The front light of a pool cleaner needs a rear half that carries its circuit board, lets its lead out and keeps water out at 5 m depth. Take the ends of six mounting posts as x = 0, forward positive, and the light's middle as y = z = 0. The posts stand at (±57, 10), (±57, −10) and (±22, −18) mm and take 2.9 mm screws. In front sits a clear copolyester case, 98 × 27 mm outside with 2 mm walls, to be joined watertight. The board is 88 × 18 × 1.6 mm, with holes at y = ±39. A 5 mm lead runs back through a bulkhead, whose 21.2 mm hole lies from x = −25.6 to −28.8 mm at mid-height, and 2 mm farther back at its top, as the bulkhead leans by 11°; the pump would draw water through this hole, so it has to be closed. Production is 40,000 yearly.

The case must be joined for good, so the back is moulded in the same copolyester and welded to it. A ridge 1.5 mm high fits inside the case's walls and centres it for welding. The weld is ultrasonic, and a flat plate would meet the wall over its whole 2 mm, with nothing that melts first and no sure seal. So a second ridge, 0.5 mm high with a 60° tip, runs all round under the middle of the case's wall and touches it over only 0.05 mm. Until it melts, the case stands 0.5 mm off the plate, and the first ridge still reaches 1 mm into it. Its section of 0.17 mm² then spreads under the wall to a film of less than 0.1 mm.

- The plate is 126 × 38 × 2.5 mm and reaches all six posts. At 5 m, 49 kPa across the case's 23 mm opening give about 0.75 × 0.049 × 23² / 2.5² = 3 MPa.
- Two bosses carry the board 4.5 mm in front of the plate. They also stand out behind it, so that the screws' pilots are long enough and still end blind: no screw opens a way for water.
- The lead leaves through a spout with a cup 7.2 mm across and 8 mm deep. Resin fills the ring round the lead.
- A hollow collar round the spout reaches into the bulkhead's hole, by 1 mm at the top and right through at the foot, and closes it to about 0.3 mm all round.

The model, in build123d:

```python
"""Light back. The clear case is welded onto it; its collar shuts the bulkhead's hole.

It is drawn in its place in the robot: the posts end at x = 376, and the light's middle is at y = 0, z = 190."""

import math
from build123d import *

def tan(degrees):
    return math.tan(math.radians(degrees))


WALL, DRAFT, RIB_DRAFT = 2.5, 1, 0.6
ROOT = 0.7
PILOT = 3.2
SMALL_PILOT, SMALL_CLEAR, SMALL_BOSS = 2.3, 3.3, 6  # for 2.9 mm thread-forming screws
SEAM_LOW = 130
BODY_WALL = 3.2
BULKHEAD = (362, -0.193)
LIGHT_Z = 190
LIGHT_BACK = 376
LEAD_HOLE = 21.6
LIGHT_SCREWS = ((57, 180), (57, 200), (22, 172))
LIGHT_CASE = (98, 27, 12.5)
LIGHT_PLATE = (126, 167, 205)
LIGHT_HOLES = 39
LEAD_D = 5
POTTING = (1.1, 8)  # the ring of resin that seals the light's lead in its spout: thickness and length
LIGHT_WALL = 2  # of the clear case
WELD_RIDGE = (0.5, 0.05)  # the ridge that melts under the case's wall: its height, and the width of its tip


def on(line, x):
    return line[0] + line[1] * x


def box(x0, x1, y0, y1, r=0):
    """The corners of a rectangle, rounded by r."""
    return [(x0, y0, r), (x1, y0, r), (x1, y1, r), (x0, y1, r)]


def centred(x, y, length, width, r=0):
    return box(x - length / 2, x + length / 2, y - width / 2, y + width / 2, r)


def pairs(spots):
    """Each (x, y) on both sides of the robot."""
    return [(x, side * y) for x, y in spots for side in ((1, -1) if y else (1,))]


def pairs_across(spots):
    """Each (y, z) on both sides of the robot."""
    return [(y, z) for z, y in pairs([(z, y) for y, z in spots])]


def rounded(corners, z=0, grow=0):
    """Corners (x, y[, radius]) moved outward by grow, at height z: for each, a point, or an arc's start, middle, end and centre."""
    points = [Vector(c[0], c[1], z) for c in corners]
    turn = math.copysign(1, sum(a.X * b.Y - a.Y * b.X for a, b in zip(points, points[1:] + points[:1])))
    marks = []
    for k, (p, corner) in enumerate(zip(points, corners)):
        u, v = (p - points[k - 1]).normalized(), (points[(k + 1) % len(points)] - p).normalized()
        m, n = (Vector(w.Y, -w.X) * turn for w in (u, v))
        mitre, convex = (m + n) / (1 + m.dot(n)), math.copysign(1, u.cross(v).Z * turn)
        p = p + mitre * grow
        if len(corner) < 3 or not corner[2]:
            marks.append([p])
            continue
        r = max(corner[2] + convex * grow, 0.3) * convex
        centre = p - mitre * r
        marks.append([centre + m * r, centre + mitre.normalized() * r, centre + n * r, centre])
    return marks


def outline(corners, z=0, grow=0, move=lambda p: p):
    marks = [[move(p) for p in mark[:3]] for mark in rounded(corners, z, grow)]
    edges = []
    for a, b in zip(marks, marks[1:] + marks[:1]):
        edges += [Edge.make_three_point_arc(*a)] if len(a) > 1 else []
        edges.append(Edge.make_line(a[-1], b[0]))
    return Wire(edges)


def between(low, z0, high, z1, grow0=0, grow1=0, at=Plane.XY):
    """The solid between two outlines with like corners: planes, cones and ruled faces."""
    lows, highs = rounded(low, z0, grow0), rounded(high, z1, grow1)
    faces = [Face(outline(low, z0, grow0)), Face(outline(high, z1, grow1))]
    for a, b, c, d in zip(lows, highs, lows[1:] + lows[:1], highs[1:] + highs[:1]):
        if len(a) > 1 and math.hypot(a[3].X - b[3].X, a[3].Y - b[3].Y) < 1e-7:
            u, v = a[0] - a[3], a[1] - a[3]
            faces.append(Face.revolve(Edge.make_line(a[0], b[0]), 2 * u.get_angle(v), Axis(a[3], (0, 0, u.cross(v).Z))))
        elif len(a) > 1:
            faces.append(Face.make_surface_from_curves(*(Edge.make_three_point_arc(*m[:3]) for m in (a, b))))
        p, q, r, s = a[:3][-1], c[0], d[0], b[:3][-1]
        flat = abs((q - p).normalized().cross((r - s).normalized()).Z) < 1e-9
        faces.append(Face(Wire.make_polygon([p, q, r, s])) if flat else Face.make_surface_from_curves(Edge.make_line(p, q), Edge.make_line(s, r)))
    return Solid(Shell(faces)).transform_shape(at.reverse_transform)


def prism(corners, z0, z1, draft=DRAFT, grow=0, at=Plane.XY):
    """An outline raised from z0 to z1; it shrinks on the way by its draft."""
    return between(corners, z0, corners, z1, grow, grow - abs(z1 - z0) * tan(draft), at)


def along_x(corners, x0, x1, draft=DRAFT, grow=0):
    """The same for an outline of (y, z)."""
    return prism(corners, x0, x1, draft, grow, Plane.YZ)


def turned(profile, x=0, y=0, at=Plane.XY, angle=360, start=0):
    """A profile of (radius, z[, corner radius]) revolved about the upright through x, y."""
    face = Face(outline(profile)).rotate(Axis.X, 90).rotate(Axis.Z, start)
    return Solid.revolve(face, angle, Axis.Z).transform_shape(Plane(at.location * Pos(x, y)).reverse_transform)


def peg(x, y, z0, z1, d, draft=RIB_DRAFT, at=Plane.XY):
    """A round boss or hole from z0, where it is d across, to z1."""
    return turned([(0, z0), (d / 2, z0), (d / 2 - abs(z1 - z0) * tan(draft), z1), (0, z1)], x, y, at)


def peg_x(y, z, x0, x1, d, draft=RIB_DRAFT):
    return peg(y, z, x0, x1, d, draft, Plane.YZ)


def pilot(x, y, mouth, end, d=PILOT, at=Plane.XY):
    """A screw's pilot hole with its lead-in."""
    way = math.copysign(1, end - mouth)
    return turned([(0, mouth - way), (d / 2 + 0.4, mouth - way), (d / 2 + 0.4, mouth), (d / 2 + 0.03, mouth + way * 0.6),
                   (d / 2 + 0.03 - abs(end - mouth) * tan(RIB_DRAFT), end), (0, end)], x, y, at)


def whole(shapes):
    """The result of a boolean as one shape."""
    solids = shapes.solids()
    return solids[0] if len(solids) == 1 else Compound(list(solids))


def inside_corners(part, where=lambda p: True):
    """The edges at which two faces form a sharp inside corner, and whose middle lies there."""
    sides = {}
    for face in part.faces():
        for edge in face.edges():
            sides.setdefault(edge, []).append(face)
    sharp = lambda edge, faces: (n := [f.normal_at(edge @ 0.5) for f in faces])[0].cross(n[1]).dot(edge % 0.5) < -0.5
    return [edge for edge, faces in sides.items() if len(faces) == 2 and where(edge @ 0.5) and sharp(edge, faces)]


def bulkhead_x(z):
    return on(BULKHEAD, z - SEAM_LOW)


LIGHT_FRONT = LIGHT_BACK + WALL
LIGHT_BOARD_X = LIGHT_FRONT + 4.5
LIGHT_SPOUT = Plane((LIGHT_BACK - POTTING[1], 0, LIGHT_Z), (0, 1, 0), (1, 0, 0)).location


def light_room(x0, x1, inset, draft=DRAFT):
    return along_x(centred(0, LIGHT_Z, LIGHT_CASE[0], LIGHT_CASE[1], 5), x0, x1, draft, -inset)


def weld_ridge():
    """It runs all round under the middle of the case's wall; its flanks stand at 60 degrees to each other."""
    height, tip = WELD_RIDGE
    outer = light_room(LIGHT_FRONT - 0.5, LIGHT_FRONT + height, (LIGHT_WALL - tip) / 2 - (height + 0.5) * tan(30), 30)
    inner = light_room(LIGHT_FRONT - 1, LIGHT_FRONT + 1, (LIGHT_WALL + tip) / 2 + (height + 1) * tan(30), -30)
    return whole(outer - inner)


def potting_cup(grow=0):
    """The room round the light's lead, from its spout's mouth inward."""
    return peg(0, 0, 0, POTTING[1], LEAD_D + 2 * (POTTING[0] + grow))


(width, low, high), collar_end = LIGHT_PLATE, bulkhead_x(LIGHT_Z) - BODY_WALL
with BuildPart() as back:
    add(along_x(box(-width / 2, width / 2, low, high, 5), LIGHT_BACK, LIGHT_FRONT))
    add(light_room(LIGHT_FRONT - 1, LIGHT_FRONT + 1.5, 2.1))
    add(light_room(LIGHT_FRONT, LIGHT_FRONT + 2, 3.4), mode=Mode.SUBTRACT)
    add([peg_x(y, LIGHT_Z, LIGHT_BACK + 1, end, SMALL_BOSS + 0.3) for y in (LIGHT_HOLES, -LIGHT_HOLES) for end in (LIGHT_BOARD_X, LIGHT_BACK - 3.5)])
    add(peg_x(0, LIGHT_Z, LIGHT_BACK + 1, LIGHT_BACK - POTTING[1], LEAD_D + 6))
    add(whole(peg_x(0, LIGHT_Z, LIGHT_BACK + 1, collar_end, LEAD_HOLE - 0.4) - peg_x(0, LIGHT_Z, LIGHT_BACK + 2, collar_end - 1, LEAD_HOLE - 4.4, -RIB_DRAFT)))
    fillet(inside_corners(back.part, lambda p: p.X < LIGHT_FRONT - 1), ROOT)
    add(weld_ridge())
    add(LIGHT_SPOUT * potting_cup(), mode=Mode.SUBTRACT)
    add([pilot(y, LIGHT_Z, LIGHT_BOARD_X, LIGHT_BACK - 1.6, SMALL_PILOT + 0.15, Plane.YZ) for y in (LIGHT_HOLES, -LIGHT_HOLES)], mode=Mode.SUBTRACT)
    add([peg_x(y, z, LIGHT_FRONT + 1, LIGHT_BACK - 1, SMALL_CLEAR, 0)
         for y, z in pairs_across(LIGHT_SCREWS)] + [peg_x(0, LIGHT_Z, LIGHT_FRONT + 1, LIGHT_BACK - 9, LEAD_D + 0.4)], mode=Mode.SUBTRACT)

result = back.part
```
